We need the floor and both end walls of a tracked orchard robot's hull. Measure y from the outer front face, x from the centre plane, and height from the floor's underside.

Two side walls stand with their inner faces at x = ±297 and will be joined to your part all along. The hull is 1,088 long outside and 297 high.

A battery pack rises through the floor, centred at y = 422. With its strap and stops it measures 536 across by 187 along. It hangs on a hatch of 584 x 230 under the floor, which has 5.5 mm holes at x = ±80 and ±240, y = 317 and 527. Pack and hatch weigh 30 kg; bumps triple that to about 880 N.

The belly meets mud, grass and wash water, and water that gets in must get out. Five a year.

The floor has to carry 880 N around a large opening, and the two ends have to close the hull. One 3 mm sheet of S235, laser-cut and folded up twice, gives all three walls, so only the joints to the sides need welding. It is 594 mm wide, to fit between the side walls.

The opening is 544 x 190 mm with 10 mm corners. That leaves the pack 4 mm at each side and 1.5 mm front and rear, and the hatch laps the floor by 20 mm all round. Only 25 mm of floor remains at each side of the opening, but the side walls welded along it stiffen those strips.

Three millimetres is too thin for a good M5 thread, so eight 7 mm holes take rivet nuts. Each carries about 110 N. Two 8 mm drains lie 60 mm from the ends, clear of the folds. They empty the floor but not the hatch, whose upper face is 3 mm lower: with a plain opening, up to 3 mm of water would stand there and only seep out through the lap. So two notches, 8 mm wide, run forward from the opening's front edge at x = ±160, from y = 327 to 297. The hatch ends at y = 307, so the last 10 mm of each notch stays open, and the water runs off the hatch's front edge. The notches lie midway between the rivet nuts. The tub is powder coated together with the welded hull.

The part in FreeCAD (millimetres):

```python
"""Hull tub. The outer front face is at y = 6 and the floor's underside at z = 98; x = 0 is the centre plane."""

import FreeCAD as App
import Part
from FreeCAD import Vector

SIDES = (-1, 1)
RIVET_NUT_D = 7
HULL_HALF, HULL_FRONT, HULL_REAR = 300, 6, 1094
HULL_FLOOR, HULL_TOP, HULL_T = 98, 395, 3
BATTERY_Y = 428
HATCH, HATCH_LAP = (544, 190), 20  # the battery comes out through the belly
HATCH_SCREWS = [(x, BATTERY_Y + s * (HATCH[1] + HATCH_LAP) / 2) for x in (-240, -80, 80, 240) for s in SIDES]
NOTCH_X, NOTCH_W, NOTCH_L = 160, 8, HATCH_LAP + 10  # they reach 10 beyond the hatch's front edge

CUT_Z, CUT_H = HULL_FLOOR - 1, HULL_T + 2  # cutters stand 1 proud of the floor on both faces


def oblong(x0, x1, y0, y1, radius):
    """A cutter through the floor with rounded upright edges."""
    box = Part.makeBox(x1 - x0, y1 - y0, CUT_H, Vector(x0, y0, CUT_Z))
    upright = [e for e in box.Edges if abs(e.CenterOfMass.z - CUT_Z - CUT_H / 2) < 1e-4]
    return box.makeFillet(radius, upright)


def drill(x, y, d):
    """A cutter for a round hole through the floor."""
    return Part.makeCylinder(d / 2, CUT_H, Vector(x, y, CUT_Z))


def trough(y0, y1, z0, z1, radius):
    """A block across the hull, rounded along its front and rear bottom edges."""
    box = Part.makeBox(2 * inside, y1 - y0, z1 - z0, Vector(-inside, y0, z0))
    bends = [e for e in box.Edges if abs(e.CenterOfMass.x) < 1e-4 and abs(e.CenterOfMass.z - z0) < 1e-4]
    # only the edges that run along x, not those on the two ends
    bends = [e for e in bends if abs(e.Length - 2 * inside) < 1e-4]
    return box.makeFillet(radius, bends)


inside = HULL_HALF - HULL_T

# bent sheet: front, floor and rear
outer = trough(HULL_FRONT, HULL_REAR, HULL_FLOOR, HULL_TOP, 2 * HULL_T)
inner = trough(HULL_FRONT + HULL_T, HULL_REAR - HULL_T, HULL_FLOOR + HULL_T, HULL_TOP + 10, HULL_T)
tub = outer.cut(inner)

x, y = HATCH[0] / 2, HATCH[1] / 2
tub = tub.cut(oblong(-x, x, BATTERY_Y - y, BATTERY_Y + y, 10))
edge = BATTERY_Y - HATCH[1] / 2
for x in (-NOTCH_X, NOTCH_X):  # these drain the hatch's upper face
    tub = tub.cut(oblong(x - NOTCH_W / 2, x + NOTCH_W / 2, edge - NOTCH_L, edge + 10, 3))
holes = [drill(x, y, RIVET_NUT_D) for x, y in HATCH_SCREWS]
holes += [drill(0, y, 8) for y in (HULL_FRONT + 60, HULL_REAR - 60)]  # drains
tub = tub.cut(holes)

result = tub.removeSplitter()
Part.show(result)
```
